- Job: the pivot at the top and bottom of three cabinet doors. One part should serve all six places.
- Below: a 1 mm floor and, 3 mm above it, the door's 0.8 mm bottom sheet.
- Above: the door's 0.8 mm top sheet and, 4 mm higher, a fixed sheet of 0.8 or 2 mm.
- All these sheets have 6.3 mm holes on one vertical axis.
- The heaviest door weighs 5 kg. Its centre of mass is 237 mm from the axis, and its pivots are about 720 mm apart.
- Doors swing by more than 90 degrees, outdoors, with no oiling. A door must not jump off when lifted.
- 9,000 a year.

The lower pin carries the whole door, about 50 N, and must also hold it 3 mm off the floor. So I put a collar in the middle, 11 mm in diameter and 3 mm thick. Its bearing ring outside the 6.3 mm hole is 64 mm², which gives 0.8 MPa. The sideways pull is only 50 x 237 / 720 = 16 N.

A 6 mm spigot, 5 mm long, stands on each side of the collar, with 0.3 mm of play in the holes. At the top the collar leaves 1 mm free, so the door can rise by 1 mm and no more, and every spigot stays engaged. The part is the same either way up.

I turn it from 12 mm brass bar. Brass runs dry on stainless sheet without seizing, and it doesn't rust. Chamfers of 0.5 mm lead the spigots into their holes.

The part in FreeCAD (millimetres):

```python
"""Door pin."""

import FreeCAD as App
import Part
from FreeCAD import Vector

GAP = 3
PIN_D = 6

r = PIN_D / 2

# A profile of (radius, height) revolved about the Z axis.
profile = [
    (0, -5),
    (r - 0.5, -5),
    (r, -4.5),
    (r, 0),
    (5.5, 0),
    (5.5, GAP),
    (r, GAP),
    (r, GAP + 4.5),
    (r - 0.5, GAP + 5),
    (0, GAP + 5),
    (0, -5),
]
wire = Part.makePolygon([Vector(x, 0, z) for x, z in profile])
pin = Part.Face(wire).revolve(Vector(0, 0, 0), Vector(0, 0, 1), 360)

result = pin
Part.show(result)
```
